Rubber flaps close the front of a mower's cutter deck. This part joins them to the deck and roofs the space between. The datum is the top front edge of the deck plate, which is 3 mm mild steel, 948 mm wide.

- The flaps hang on a rod 86 mm forward and 40 mm down. Their 16 mm knuckles must turn freely.
- Ten steel lugs, 2 mm thick at 85 mm pitch, carry the rod. They are welded beneath this part, with their top edges 36 mm down, from 48 to 79 mm forward.
- Each flap's heel stands 13 mm above the rod and needs a stop when the flap swings about 33° forward.
- With the deck fully raised, a chassis tube lies 15 to 95 mm forward, with its underside 25 mm down.
- It must withstand stones thrown by the blades, and wet grass.
- 300 a year.

A flat extension of the deck would strike the chassis tube, so the front has to step down. One S235 sheet, laser-cut and folded once, makes the step: a 36 mm upright against the deck's edge, then a shelf reaching 78 mm forward.

The shelf's top is 33 mm below the deck's, so it passes 8 mm under the tube. The upright stays 12 mm behind it. The shelf's underside lies on the lugs' top edges.

Its front edge ends 8 mm behind the rod. That clears the knuckles by about 1 mm and also stops the heels, so no separate stop is needed. The sheet is 3 mm like the deck, so the long seam joins equal thicknesses. The inside bend radius is 5 mm.

CAD program (build123d, mm):

```python
"""Deck nose. y runs rearward and z up; the deck plate's top front edge lies at y = 95, z = 270."""

import math
from build123d import *

DECK_HALF = 474
DECK_Y0 = 95
DECK_Z = 270
DECK_T = 3
NOSE_Y, NOSE_Z = 17, 234


def runs(circles):
    """The straights of a band laid anticlockwise round (x, y, r): start, end and heading. r < 0 is hollow, r = 0 a corner."""
    circles, out = [(*c, 0)[:3] for c in circles], []
    for (x0, y0, r0), (x1, y1, r1) in zip(circles, circles[1:] + circles[:1]):
        a = math.atan2(y1 - y0, x1 - x0) + math.asin((r0 - r1) / math.hypot(x1 - x0, y1 - y0))
        out.append(((x0 + r0 * math.sin(a), y0 - r0 * math.cos(a)), (x1 + r1 * math.sin(a), y1 - r1 * math.cos(a)), a))
    return out


def wrap(*circles):
    """The face inside such a band."""
    straights, edges = runs(circles), []
    for (start, end, a), (following, _, _) in zip(straights, straights[1:] + straights[:1]):
        edges.append(Edge.make_line(start, end))
        if math.dist(end, following) > 1e-6:
            edges.append(Edge.make_tangent_arc(end, (math.cos(a), math.sin(a)), following))
    return Face(Wire(edges))


def corner(before, here, after, r):
    """The circle that rounds a corner of an anticlockwise outline."""
    a, b = (math.atan2(q[1] - p[1], q[0] - p[0]) for p, q in ((before, here), (here, after)))
    turn = (b - a + math.pi) % math.tau - math.pi
    r = math.copysign(r, turn)
    reach = r / math.cos(turn / 2)
    return here[0] - reach * math.sin(a + turn / 2), here[1] + reach * math.cos(a + turn / 2), r


def folded(points, t, r):
    """The section of a bent sheet: its right-hand face runs through the points; r is the inside radius."""
    bends = []
    for three in zip(points, points[1:], points[2:]):
        bends.append(corner(*three, r + t) if corner(*three, r)[2] > 0 else corner(*three, r))
    (x0, y0), (x1, y1) = points[0], points[-1]
    a, b = (math.atan2(q[1] - p[1], q[0] - p[0]) for p, q in (points[:2], points[-2:]))
    return wrap((x0, y0), *bends, (x1, y1), (x1 - t * math.sin(b), y1 + t * math.cos(b)), *[(x, y, t - k) for x, y, k in bends[::-1]], (x0 - t * math.sin(a), y0 + t * math.cos(a)))


with BuildPart() as nose:
    extrude(Plane.YZ * folded([(NOSE_Y, NOSE_Z), (DECK_Y0, NOSE_Z), (DECK_Y0, DECK_Z)], DECK_T, 5), amount=DECK_HALF, both=True)

result = nose.part
```
